Motor-side half of an actuator's case, split on the screw's centre plane, square to the motor. Positions are (above screw axis, ahead of rear pin), in mm.

- Motor: axis (25.5, 49), face 35.5 from the split, spigot 16; two M5 screws 6 above its axis, 19 fore and aft; tabs 16 above, 10 ahead. Its 13.5 worm, threaded to 6.5 beyond the split, must stay clear of loose wires.
- On the screw axis: fork cup, 38 across, 20.6 to 41.5 ahead, neck 25 x 22; wheel, 44 across, 43 to 55; bearing, 32 across, 56 to 66; D tube, 34 high, from 70.5, its flat 24.5 toward the motor with a 6 hole at 82.
- Cover screws, 3.5, entering 9: (50.5, 46), (21.8, 80.5), (-24, 27), (-24, 77).
- Cable grommet, 11 x 8, leaving rearward, 26° up.
- Switch strip in the tube, 19.7 to 20.9 from the split: its wire tab stands outside, 3.5 to 24.7 above and 58.8 to 69.2 ahead, on a neck 3.5 to 12.3 above.

Loads: 3.6 N m from the tube, 175 N at the gear. The 4000 N push bypasses the case; an accidental pull arrives through the bearing. 60,000 a year.

The push bypasses the case, so a moulding in PA6-GF30 with 3 mm walls is enough. I draw it along the motor's axis, which leaves every seat open to the split.

Bulkheads 2.5 mm thick cradle cup, bearing and tube. The one ahead of the bearing starts at 4.5 mm, because an accidental pull lands there. Three lengthwise ribs, 2.4 to 2.9 mm thick, run forward from the rear wall. Two tie it to the bulkheads as far as the tube, whose flat leaves no room for ribs; the upper one stops 50 mm ahead of the pin, to make way for the switch strip's tab. The tab also cuts the bearing's two bulkheads down to 3 mm above the screw axis, so in this half a pull lands only on what is left below.

The tube is gripped only by two rings, about 1 mm wide and 0.04 mm tight; elsewhere the socket is 0.15 mm clear, so little length has to be accurate. A 5.9 mm peg enters the hole in its flat.

A half-round wall, 9 mm from the motor's axis and 40 mm high, keeps wires off the worm. The thread runs to 6.5 mm beyond the split, so a wall 29 mm high, which ends 3.5 mm short of the split, would leave 10 mm of thread open. This one ends 1 mm past the thread and still clears the cover by 1.6 mm. The screw pilots are 10.5 mm deep for screws that enter 9. The tall upper boss is cored from under the motor, so it isn't a solid lump. A tongue 1.5 mm high laps into the cover against dust.

CAD program (CadQuery, mm):

```python
"""Gear housing.

Origin on the rear pin: Z runs ahead along the screw, Y up. The split is X = 0, and the motor lies toward -X.
"""

from math import asin, cos, radians, sin, sqrt, tan
import cadquery as cq

WALL, DRAFT, FINE_DRAFT = 3, 1, 0.6
TUBE_D = (17, 17, 24.5, 85, 3)
SOCKET_D = (23.5, 22.5, 27, 52, 5.5)
CASE_D = (24.5, 26.5, 27.3, 36, 5.5)
CASE_REAR, CASE_FRONT, SOCKET_FRONT = 17.5, 86, 91
MOTOR_Y, MOTOR_Z, MOTOR_FACE = 25.5, 49, -35.5
DRUM_R = 30.5
LIP, LIP_HEIGHT = 1.4, 1.5  # lapped joint
EAR_SCREWS, EAR_R = [(-24, 27), (-24, 77)], 4.5  # y, z of the lower screws
TOP_SCREW = (50.5, 46)
SCREWS = [TOP_SCREW, (21.8, 80.5), *EAR_SCREWS]
BOSS_R, PILOT_D, PILOT_DEPTH = 5.2, 2.8, 10.5
PEG_D, PEG_Z = 6, 82  # keys the tube
CRUSH_RIBS, CRUSH_WIDTH, CRUSH = (74.2, 88.8), 1, 0.04  # two rings in the socket, tight on the tube
RELIEF_ANGLE = 26
RELIEF_X = -5.5
RELIEF_NECK = (11, 8)
GUARD_R, GUARD_HEIGHT = 9, 40
SPIGOT_D = 16
MOTOR_SCREWS = [(6, -19), (6, 19)]  # y, z from the motor's axis
TERMINALS = (16, 10)
TERMINAL_PITCH = 5.5
WHEEL_D = 44
BEARING = (12, 32, 10)
HEXAGON_LENGTH = 14
BEARING_Z = MOTOR_Z - HEXAGON_LENGTH / 2
TUBE_Z = 70.5
TUBE_WALL = 1.8
NUT_STOP = BEARING_Z + HEXAGON_LENGTH + BEARING[2]  # the front bearing's inner ring
BULKHEADS = [(35, 2.5, 15),  # cradles the fork's cup
             (57.5, 2.5, 15),  # cradles the front bearing
             (NUT_STOP - 0.2, 4.5, 21),  # takes a pull from that bearing
             (73.5, 2.5, 19)]  # grips the tube
CUP_R, CUP_RIM, BEARING_LEDGE = BEARING[1] / 2 + WALL, BEARING_Z - 0.5, 13.4
RIBS, RIB_T = (-11, -1, 11), 2.2  # run lengthwise from the rear wall, as far as the tube and the strip's tab allow
FORK_WIDTH = 25
FORK_HEIGHT = 22
FORK_ROUND = 3.5
FORK_SHOULDER = 20.6
NECK_Y = 3.5
TAB_TOP = 24.7
MOTOR_PLANE = cq.Plane((MOTOR_FACE, MOTOR_Y, MOTOR_Z), (0, 1, 0), (1, 0, 0))
RELIEF_WAY = cq.Vector(0, sin(radians(RELIEF_ANGLE)), -cos(radians(RELIEF_ANGLE)))


def d_column(size, grow=0):
    """A tall column with half a D outline about the screw's axis, its flat toward the motor."""
    height, flat, flank, corner = (v + grow for v in size[1:])
    rise = height - flank + sqrt(flank**2 - flat**2)
    half_turn = asin(flat / flank) / 2
    mid_x, mid_y = -flank * sin(half_turn), height - flank + flank * cos(half_turn)
    return (
        cq.Workplane("XY")
        .moveTo(0, -height)
        .threePointArc((mid_x, -mid_y), (-flat, -rise))
        .lineTo(-flat, rise)
        .threePointArc((mid_x, mid_y), (0, height))
        .close()
        .extrude(100)
        .edges("|Z").edges("<X").fillet(corner)
    )


def turned(*points):
    """A solid of revolution about Z from (radius, z) corners."""
    return cq.Workplane("XZ").polyline(points).close().revolve(360, (0, 0, 0), (0, 1, 0))


def posts(places, radius, start, length, angle):
    """Drafted round posts along X at (y, z) places, narrowing from `start` by `angle`."""
    post = cq.Solid.makeCone(radius, radius - abs(length) * tan(radians(angle)), abs(length))
    planes = [cq.Plane((start, y, z), (0, -1, 0), (length, 0, 0)) for y, z in places]
    return cq.Workplane().newObject([post.moved(cq.Location(plane)) for plane in planes])


def block(base, width, height, length, angle):
    """A drafted rectangular block on a workplane, narrowing by `angle`."""
    change = 2 * abs(length) * tan(radians(angle))
    return (
        base.rect(width, height)
        .workplane(offset=length)
        .rect(width - change, height - change)
        .loft(ruled=True)
    )


def half_barrel(size, rear, front, rounds, inset=0, angle=DRAFT):
    """The motor's side of a D prism, with drafted and rounded ends."""
    low, high, depth = rear + inset, front - inset, 40
    rise = depth * tan(radians(angle))
    barrel = (
        cq.Workplane("XZ")
        .polyline([(0, low), (0, high), (-depth, high - rise), (-depth, low + rise)])
        .close()
        .extrude(50, both=True)
        .intersect(d_column(size, -inset))
    )
    for end, radius in zip(("<Z", ">Z"), rounds):
        rim = barrel.faces(end).edges().filter(lambda e: abs(e.Center().x) > 0.1)
        barrel = rim.fillet(max(radius - inset, 0.8))
    return barrel


def drum(inset=0):
    """The round part in line with the motor."""
    return posts([(MOTOR_Y, MOTOR_Z)], DRUM_R - inset, 0, MOTOR_FACE + inset, DRAFT)


def shell_outside():
    """The outer form of the housing."""
    # the upper part of the seam between drum and case
    seam = cq.selectors.BoxSelector(
        (-CASE_D[2] - 1, MOTOR_Y - DRUM_R - 1, MOTOR_Z - 1),
        (1, CASE_D[1] + 1, MOTOR_Z + DRUM_R + 1),
        boundingbox=True,
    )
    return (
        drum()
        .union(half_barrel(CASE_D, CASE_REAR, CASE_FRONT, (2.5, 3.5)))
        .edges(seam).fillet(2)
        .union(half_barrel(SOCKET_D, TUBE_Z, SOCKET_FRONT, (1, 2.5)))
        .union(posts(EAR_SCREWS, EAR_R, 0, -13, DRAFT))
        # the long boss is cored from under the motor
        .cut(posts([TOP_SCREW], 2.6, MOTOR_FACE, -MOTOR_FACE - PILOT_DEPTH - 2, FINE_DRAFT))
    )


def fork_cup(grow=0.0):
    """The outside of the fork's cup; grown, its seat in the housing."""
    seat_z, foot, rim = BEARING_Z - BEARING[2], FORK_SHOULDER - grow, CUP_RIM + grow
    return turned((0, foot), (CUP_R - 2.6 + 4 * grow, foot), (CUP_R - 2.5 + 4 * grow, seat_z - 6),
                  (CUP_R - 0.2 + grow, seat_z - 3), (CUP_R + grow, rim), (0, rim))


def shell_room():
    """The inside of the housing, round its bulkheads, ribs and bosses, with the seats of fork, bearing and tube."""
    hollow = (
        drum(WALL)
        .union(half_barrel(CASE_D, CASE_REAR, CASE_FRONT, (2.5, 3.5), WALL))
        .union(half_barrel(SOCKET_D, TUBE_Z, SOCKET_FRONT, (1, 2.5), WALL))
    )
    room = hollow
    for rear, thickness, top in BULKHEADS:
        base = cq.Workplane("YZ", origin=(0, top - 25, rear + thickness / 2))
        room = room.cut(block(base, 50, thickness, -40, -FINE_DRAFT))
    for y in RIBS:
        base = cq.Workplane("YZ", origin=(0, y, (CASE_REAR + SOCKET_FRONT) / 2))
        room = room.cut(block(base, RIB_T, SOCKET_FRONT - CASE_REAR, -40, -FINE_DRAFT))
    room = room.cut(posts(SCREWS, BOSS_R - 1, 0, -40, -FINE_DRAFT))
    base = cq.Workplane("YZ", origin=(0, TOP_SCREW[0] + 3, TOP_SCREW[1]))
    room = room.cut(block(base, 6, 2 * BOSS_R - 2.4, -40, -FINE_DRAFT))

    # way for the strip's tab
    tab_height = TUBE_Z - MOTOR_Z
    base = cq.Workplane("YZ", origin=(0, NECK_Y - 0.8 + TAB_TOP / 2, TUBE_Z + 0.6 - tab_height / 2))
    room = room.union(hollow.intersect(block(base, TAB_TOP, tab_height, -40, FINE_DRAFT)))

    room = room.union(fork_cup(0.04))
    wheel, front, bearing = WHEEL_D / 2 + 0.6, BEARING_Z + HEXAGON_LENGTH, BEARING[1] / 2 + 0.02
    room = room.union(
        turned((0, CUP_RIM), (CUP_R + 0.5, CUP_RIM), (wheel, CUP_RIM + 1), (wheel, front - 0.5), (bearing, front + 0.5),
               (bearing, NUT_STOP + 0.04), (BEARING_LEDGE, NUT_STOP + 0.04), (BEARING_LEDGE, TUBE_Z), (0, TUBE_Z))
    )
    room = room.union(half_barrel(TUBE_D, TUBE_Z, SOCKET_FRONT + 2, (), CRUSH, FINE_DRAFT))
    for rear, end in zip((TUBE_Z - 0.1, *[z + CRUSH_WIDTH for z in CRUSH_RIBS]), (*CRUSH_RIBS, SOCKET_FRONT + 2)):
        room = room.union(half_barrel(TUBE_D, rear, end, (), -0.15, FINE_DRAFT))

    half, depth = (FORK_HEIGHT + 0.3) / 2, FORK_WIDTH / 2 + 0.05
    tip = half - depth * tan(radians(FINE_DRAFT))
    neck = (
        cq.Workplane("XY", origin=(0, 0, CASE_REAR - 1))
        .polyline([(0, -half), (0, half), (-depth, tip), (-depth, -tip)])
        .close()
        .extrude(WALL + 2)
        .edges("|Z").edges("<X").fillet(FORK_ROUND - 0.3)
    )
    return room.union(neck)


def lap():
    """The tongues along the top and bottom of the housing's rim."""
    return (
        cq.Sketch()
        .push([(MOTOR_Y, MOTOR_Z)])
        .circle(DRUM_R - WALL + LIP)
        .circle(DRUM_R - WALL, mode="s")
        .reset()
        .push([(CASE_D[1] + 2 - 30, MOTOR_Z)])
        .rect(60, 80, mode="s")
        .reset()
        .push([(WALL - CASE_D[1] - LIP / 2, MOTOR_Z + 2)])
        .rect(LIP, 40)
        .reset()
        .push(SCREWS)
        .circle(BOSS_R + 0.6, mode="s")
        .reset()
    )


housing = (
    shell_outside()
    .cut(shell_room())
    .union(cq.Workplane("YZ").placeSketch(lap()).extrude(LIP_HEIGHT))
    .cut(posts(SCREWS, PILOT_D / 2 + 0.05, 0, -PILOT_DEPTH, FINE_DRAFT))
)

# spigot, screws and terminals of the motor
housing = housing.cut(
    cq.Workplane(MOTOR_PLANE)
    .circle(SPIGOT_D / 2 + 0.05)
    .pushPoints(MOTOR_SCREWS)
    .circle(2.75)
    .extrude(WALL)
).cut(
    cq.Workplane(MOTOR_PLANE)
    .center(*TERMINALS)
    .rect(8, 2 * TERMINAL_PITCH)
    .extrude(WALL)
    .edges("|X").fillet(1.5)
)

# shields the worm from the wires, up to 1 past the end of its thread
guard_foot = MOTOR_FACE + WALL
guard = (
    posts([(MOTOR_Y, MOTOR_Z)], GUARD_R + 2.2, guard_foot, GUARD_HEIGHT, FINE_DRAFT)
    .cut(posts([(MOTOR_Y, MOTOR_Z)], GUARD_R, guard_foot, GUARD_HEIGHT, -FINE_DRAFT))
    .cut(block(cq.Workplane("YZ", origin=(guard_foot, MOTOR_Y - GUARD_R, MOTOR_Z)),
               2 * GUARD_R, 4 * GUARD_R, GUARD_HEIGHT, -FINE_DRAFT))
)
housing = housing.union(guard)

peg = cq.Workplane("YZ", origin=(-TUBE_D[2] - 0.2, 0, PEG_Z)).circle(PEG_D / 2 - 0.05).extrude(TUBE_WALL)
housing = housing.union(peg)

relief_plane = cq.Plane(
    cq.Vector(2 * RELIEF_X, MOTOR_Y, MOTOR_Z) + RELIEF_WAY * DRUM_R, RELIEF_WAY, (1, 0, 0)
)
housing = housing.cut(block(cq.Workplane(relief_plane), 10, RELIEF_NECK[1], RELIEF_NECK[0] + 2, -FINE_DRAFT))

result = housing
```
